Gripper builders plug into a palletizing robot at its wrist, and need a holder there for one signal socket and two air fittings. The socket has an M22 thread and a 26 mm hexagon, the fittings M14 and 18 mm; all are panel types with a lock nut behind, and grip a sheet of a few millimetres. The holder sits on the flat side of the wrist's casting, a face about 55 mm high that can be tapped 12 mm deep, and the connectors must face forward, along that side. Allow for a hand pulling on a plug with 100 N. The wrist moves all day in a dry hall. 300 a year.

The connectors face along the casting, so they need a wall that stands out from it: an angle of 2.5 mm S235, laser-cut with all its holes, bent once and powder-coated.

The hexagons set the wall's size. The two air fittings sit 28 mm apart, 20 mm up from the foot, and the socket 48 mm up. Between the socket's hexagon and the nearer fitting's, corner to corner, almost 3 mm remain. That makes the wall 66 mm high and 58 wide. Its three holes are 22.5 and 14.5 mm, half a millimetre over the threads. The powder takes 0.1 to 0.2 mm off them, so at the threads' own size the connectors wouldn't go through; this way at least 0.3 mm of play is left, and the hexagons still cover the holes.

Two M5 screws, 20 mm apart, hold the 34 mm foot. A pull of 100 N on the socket gives 4,800 N mm at their holes, where 47 mm of width is left: 98 MPa, against the steel's yield of 235. The screws get lock washers, as they clamp only 2.5 mm of sheet.

CAD program (build123d, mm):

```python
"""Wrist bracket, drawn with its foot on z = 0. On the wrist, x points forward, y up and z out from the casting's side."""

import math
from typing import NamedTuple
from build123d import *

UP = (0, 0, 1)
LEFT = (0, 1, 0)
FORE = (1, 0, 0)
PITCH = {3: 0.5, 4: 0.7, 5: 0.8, 6: 1, 8: 1.25, 10: 1.5, 12: 1.75, 16: 2, 20: 1.5}  # M20 is the fine thread of panel fittings
CLEAR = {3: 3.4, 4: 4.5, 5: 5.5, 6: 6.6, 8: 9, 10: 11, 12: 13.5, 16: 17.5}
SINK = {4: 8, 5: 10, 6: 11, 8: 15, 10: 18, 12: 20}
REAMED = 0.2


class Holes(NamedTuple):
    """A pattern of holes, entering the xy plane of place from its +z side."""
    place: Location
    spots: list
    d: float
    deep: float
    kind: str = "drill"  # drill, ream, tap or countersink
    through: bool = True
    sink: tuple = (0, 0)  # counterbore: across, deep
    point: float = 0  # the cone that the drill leaves, over its diameter


def at(point, way=UP, turn=0):
    """A place whose z points along way, and whose x points forward where it can."""
    way = Vector(way).normalized()
    ahead = Vector(LEFT) if abs(way.Y) < 1e-9 and abs(way.X) > 1e-9 else Vector(FORE) - way * way.X
    return Location(Plane(point, x_dir=ahead, z_dir=way)) * Rot(0, 0, turn)


def clear(place, spots, size, deep, sunk=0):
    return Holes(place, spots, CLEAR[size], deep, sink=(SINK[size], sunk) if sunk else (0, 0))


def outline(*points):
    """A face through corners (u, v), or (u, v, radius) where one is rounded."""
    stops = []
    for before, here, after in zip(points[-1:] + points[:-1], points, points[1:] + points[:1]):
        p = Vector(*here[:2])
        a, b = (Vector(*before[:2]) - p).normalized(), (Vector(*after[:2]) - p).normalized()
        r, half = sum(here[2:]), math.radians(a.get_angle(b)) / 2
        stops.append([p + a * (r / math.tan(half)), p + (a + b).normalized() * (r / math.sin(half) - r), p + b * (r / math.tan(half))] if r else [p])
    return joined(stops)


def joined(stops):
    """A face through stops, each a point or the three points of an arc."""
    points, edges = [p for stop in stops for p in stop], []
    if sum(a.cross(b).Z for a, b in zip(points, points[1:] + points[:1])) < 0:
        stops = [stop[::-1] for stop in stops[::-1]]
    for here, after in zip(stops, stops[1:] + stops[:1]):
        edges += [Edge.make_three_point_arc(*here)] if len(here) == 3 else []
        edges += [Edge.make_line(here[-1], after[0])] if (here[-1] - after[0]).length > 1e-6 else []
    return Face(Wire(edges))


def prism(sketch, axis, start, end, draft=0, edge=(0, 0)):
    """The sketch drawn along an axis (x: it shows y, z; y: x, z; z: x, y), narrowing by draft, its two rims rounded by edge."""
    way = -1 if axis == "y" else 1
    high = abs(end - start)
    solid = Solid.extrude_taper(sketch, (0, 0, high), draft) if draft else Solid.extrude(sketch, (0, 0, high))
    for r, end_face in zip(edge, (0, -1)):
        solid = solid.fillet(r, solid.edges().group_by(Axis.Z)[end_face]) if r else solid
    solid = solid if way * (end - start) > 0 else solid.mirror(Plane.XY)
    return solid.moved(Location({"x": Plane.YZ, "y": Plane.XZ, "z": Plane.XY}[axis].offset(way * start)))


def pad(sketch, axis, start, end, draft=0, edge=(0, 0), place=Location()):
    add(prism(sketch, axis, start, end, draft, edge).moved(place))


def chamfered(profile):
    """The corners (r, z) of a turned profile whose points may carry a chamfer as a third number."""
    points = []
    for before, here, after in zip(profile[-1:] + profile[:-1], profile, profile[1:] + profile[:1]):
        for other in (before, after) if len(here) > 2 else ():
            share = here[2] / math.dist(here[:2], other[:2])
            points.append((here[0] + (other[0] - here[0]) * share, here[1] + (other[1] - here[1]) * share))
        points += [here] if len(here) == 2 else []
    return points


def spun(profile):
    return Solid.revolve(Face(Wire.make_polygon([(r, 0, z) for r, z in chamfered(profile)])), 360, Axis.Z)


def stairs(steps, lead=0):
    """The profile of a stepped hole under z = 0."""
    profile, top = [(0, 0)], 0
    for across, deep in steps:
        profile += [(across / 2 + lead, 0), (across / 2, -lead)] if lead and not top else [(across / 2, -top)]
        profile.append((across / 2, -deep))
        top = deep
    return profile + [(0, -top)]


def drill(*patterns):
    for h in patterns:
        steps = [h.sink] * bool(h.sink[0]) + [(h.d, h.deep)]
        if h.kind == "tap" and not h.through:
            steps.append((h.d - PITCH[h.d], h.deep + 2 * PITCH[h.d]))
        if h.kind == "ream" and not h.through and not h.point:
            steps.append((h.d - REAMED, h.deep + 1))
        profile = stairs([(h.d, h.deep)], (h.sink[0] - h.d) / 2) if h.kind == "countersink" else stairs(steps)
        hole = spun([*profile[:-1], (0, profile[-1][1] - h.point * steps[-1][0])])
        add([hole.moved(h.place * Pos(*spot)) for spot in h.spots], mode=Mode.SUBTRACT)


SOCKET_D, FITTING_D = 22, 14  # the connectors' threads
PORT_PLAY = 0.5  # added to a connector's hole, of which the powder takes up to 0.2
BRACKET_SCREWS = [(0, -10), (0, 10)]


class Bracket(NamedTuple):
    thick: float
    foot: float
    high: float
    wide: float
    screws: Holes
    wall_holes: list  # (y, z, across)


WRIST_BRACKET = Bracket(2.5, 34, 66, 58, clear(at((-22, 0, 2.5)), BRACKET_SCREWS, 5, 2.5), [(11, 48, SOCKET_D + PORT_PLAY), (14, 20, FITTING_D + PORT_PLAY), (-14, 20, FITTING_D + PORT_PLAY)])
b = WRIST_BRACKET

with BuildPart() as bracket:
    pad(outline((-b.foot, 0), (0, 0, 2 * b.thick), (0, b.high), (-b.thick, b.high), (-b.thick, b.thick, b.thick), (-b.foot, b.thick)), "y", -b.wide / 2, b.wide / 2)
    drill(b.screws, *(Holes(at((0, y, z), FORE), [(0, 0)], d, b.thick) for y, z, d in b.wall_holes))

result = bracket.part
```
